A rotating brush sweeps litter into a beach robot's pick-up head. Over the top it moves forward, and whatever it carries round would be thrown ahead of the robot. This part stops that.

- Brush: 125 mm radius, 250 rpm, finger tips at 3.3 m/s.
- It turns between two 4 mm plates of 5052 aluminium, with inner faces 320 apart.
- Angles are about the brush's axis, from straight ahead upward. At 121 degrees a fixed wall takes over, with its edge between radii 129 and 137.
- Below 30 degrees the front stays open for bottles.
- Struck by sand and small stones; salt water dries on it.
- Five a year, without press tools.

A plain arc of sheet does the job. I cut a blank of 320 x 202 mm from 2 mm 5052 and roll it to an inner radius of 135. This alloy resists salt, takes the roll cold, and can be welded to the plates of the same metal.

The radius leaves 10 mm to the finger tips. The arc runs from 35 to 120 degrees, so the front stays open, and its rear edge stops 1 degree, about 2 mm, short of the wall. With sheet from 135 to 137 it lies within the wall's edge, and the two read as one surface.

Welded along both curved edges, the sheet also ties the two plates together above the brush. Its long straight edges stay open, so they are broken by 0.2 before painting. They would otherwise cut hands and shed paint.

The part in OpenSCAD (millimetres):

```openscad
// Cowl. The brush's axis is z; x points to the rear edge, at 120 degrees, and the arc turns from there forward to 35.

$fn = 360;

EDGE_BREAK = 0.2;  // brushed off the open cut edges of pieces too long to tumble
HEAD_IN = 160;
COWL_R = 135;
COWL_T = 2;
COWL_ARC = [35, 120];
TIE_L = 2 * HEAD_IN;

function polar(r, a) = r * [cos(a), sin(a)];

// points along an arc about the origin, from angle a to angle b
function arc_points(r, a, b) =
    let (n = ceil($fn * abs(b - a) / 360))
    [for (i = [0:n]) polar(r, a + (b - a) * i / n)];

module rolled(radius, arc, edge_break) {
    sweep = arc[1] - arc[0];
    outer = radius + COWL_T;
    // angles that the edge break takes off each end of the two faces
    in_a = edge_break / radius * 180 / PI;
    out_a = edge_break / outer * 180 / PI;

    linear_extrude(TIE_L, center = true)
        polygon(concat(
            [polar(radius + edge_break, 0), polar(outer - edge_break, 0)],
            arc_points(outer, out_a, sweep - out_a),
            [polar(outer - edge_break, sweep), polar(radius + edge_break, sweep)],
            arc_points(radius, sweep - in_a, in_a)
        ));
}

rolled(COWL_R, COWL_ARC, EDGE_BREAK);
```
